In a robot's wrist joint, this hollow shaft joins the motor's magnets to the gear. Each robot has three such joints: 360 a year.

Datum: face of the gear's input flange; z toward the rear.

- Gear flange: 34 mm across, six M3 threads on a 27.5 circle. The gear's case begins at z −6.
- Magnet ring: 40 mm bore, z 6.5 to 26.5.
- Ball bearing: 20 mm bore, z 28.5 to 35.5.
- Brake disc: z 39.5 to 50.5, 20 mm bore with two flats 9.32 mm from the axis.
- Encoder ring: 20 mm bore, z 67.1 to 73.1, held by a set screw.
- A 15 mm cable tube runs through the middle and turns far slower.
- Room: 51 mm across inside the stator.
- Up to 3,600 rpm; motor torque 1.35 N m at peak, brake 1.3 N m.

Magnets and encoder both suffer if the shaft runs out, so the bearing's journal and the magnets' seat are turned in one chucking. The material is 7075-T6 bar, light and strong enough for the thin rear end.

A 16 mm bore leaves 0.5 mm round the cable tube. With a 20.01 mm journal, a light press in the bearing, the wall is 2 mm. Two flats 9.3 mm from the axis drive the brake disc and give the set screw a seat; there 1.3 mm remain. The brake's torque shears that wall with about 1,300 / (2 × π × 8.65² × 1.3) = 2 MPa.

At the gear end, a recess 34.02 mm wide and 3 mm deep centres the shaft on the flange. Six M3 screws sit in 6 mm counterbores that open toward the rear, so they are tightened before the bearing goes on.

The magnets are bonded on a 39.96 mm seat against a 44 mm shoulder.

The part in FreeCAD (millimetres):

```python
"""Small rotor shaft. Here z points toward the front, and the face of the gear's input flange, the brief's datum, lies at z = -31.5."""

import math
import FreeCAD as App
import Part
from FreeCAD import Vector

BOND = 0.04  # play of a bonded seat
CLEAR = {3: 3.4, 4: 4.5, 5: 5.5, 6: 6.6, 8: 9, 10: 11}
TIGHT = 0.01  # interference at a ball bearing's seat


def circle_of(d, count, start=0):
    turns = [math.radians(start + 360 * k / count) for k in range(count)]
    return [(d / 2 * math.cos(a), d / 2 * math.sin(a)) for a in turns]


# size 20 hollow strain wave unit
INPUT = 34
INPUT_Z = -31.5
INPUT_M = 3
INPUT_SCREWS = circle_of(27.5, 6)
INPUT_L = 10
# frameless motor, end shield and brake
STACK = (-58, -38)
ROTOR = 40
SHIELD_Z = -65
BRAKE = 20

ROTOR_BEARING = (20, 32, 7)
ROTOR_BORE = 16
SHIELD_T = 5
SHIELD_BOSS = 5
HUB_BORE = ROTOR_BEARING[0] + BOND
ROTOR_FLAT = 9.3
BOARD_GAP = 16
READ_GAP = 1.4

BOARD_Z = SHIELD_Z - SHIELD_T - BRAKE - BOARD_GAP
ROTOR_SCREW_Z = INPUT_Z - INPUT_L + INPUT_M + 1


def chamfered(profile):
    """A half section (diameter, z) with each (diameter, z, chamfer) broken, as points on the XZ plane."""
    corners, points = [Vector(p[0] / 2, 0, p[1]) for p in profile], []
    for k, (p, corner) in enumerate(zip(profile, corners)):
        if len(p) > 2:
            for side in (corners[k - 1], corners[(k + 1) % len(corners)]):
                points.append(corner + (side - corner).normalize() * p[2])
        else:
            points.append(corner)
    return points


def turned(profile):
    points = chamfered(profile)
    face = Part.Face(Part.makePolygon(points + [points[0]]))
    return face.revolve(Vector(0, 0, 0), Vector(0, 0, 1), 360)


def discs(d, z0, z1, points):
    return [Part.makeCylinder(d / 2, z1 - z0, Vector(x, y, z0)) for x, y in points]


def rotor_shaft_profile():
    """The magnets are bonded on and the bearing is pressed on; two flats drive the brake's disc, and a set screw holds the encoder ring."""
    journal, end, shoulder, nose = ROTOR_BEARING[0] + TIGHT, BOARD_Z + READ_GAP, SHIELD_Z + SHIELD_BOSS, INPUT_Z + 3
    return [
        (ROTOR_BORE, end),
        (journal, end, 0.5),
        (journal, shoulder),
        (21, shoulder),
        (21, STACK[0]),
        (ROTOR - BOND, STACK[0], 0.5),
        (ROTOR - BOND, STACK[1]),
        (ROTOR + 4, STACK[1]),
        (ROTOR + 4, nose),
        (INPUT + 0.02, nose, 0.4),
        (INPUT + 0.02, INPUT_Z),
        (ROTOR_BORE, INPUT_Z),
    ]


def rotor_flat_ends():
    return (BOARD_Z + READ_GAP, SHIELD_Z - SHIELD_T - 1)


def rotor_shaft():
    shaft = turned(rotor_shaft_profile())
    z0, z1 = rotor_flat_ends()
    flat = Part.makeBox(HUB_BORE - ROTOR_FLAT, HUB_BORE, z1 - z0, Vector(ROTOR_FLAT, -HUB_BORE / 2, z0))
    for turn in (0, 180):
        shaft = shaft.cut(flat.rotated(Vector(0, 0, 0), Vector(0, 0, 1), turn))
    for hole in discs(CLEAR[INPUT_M], STACK[0], INPUT_Z, INPUT_SCREWS):
        shaft = shaft.cut(hole)
    for hole in discs(2 * INPUT_M, STACK[0], ROTOR_SCREW_Z, INPUT_SCREWS):
        shaft = shaft.cut(hole)
    return shaft.removeSplitter()


result = rotor_shaft()
Part.show(result)
```
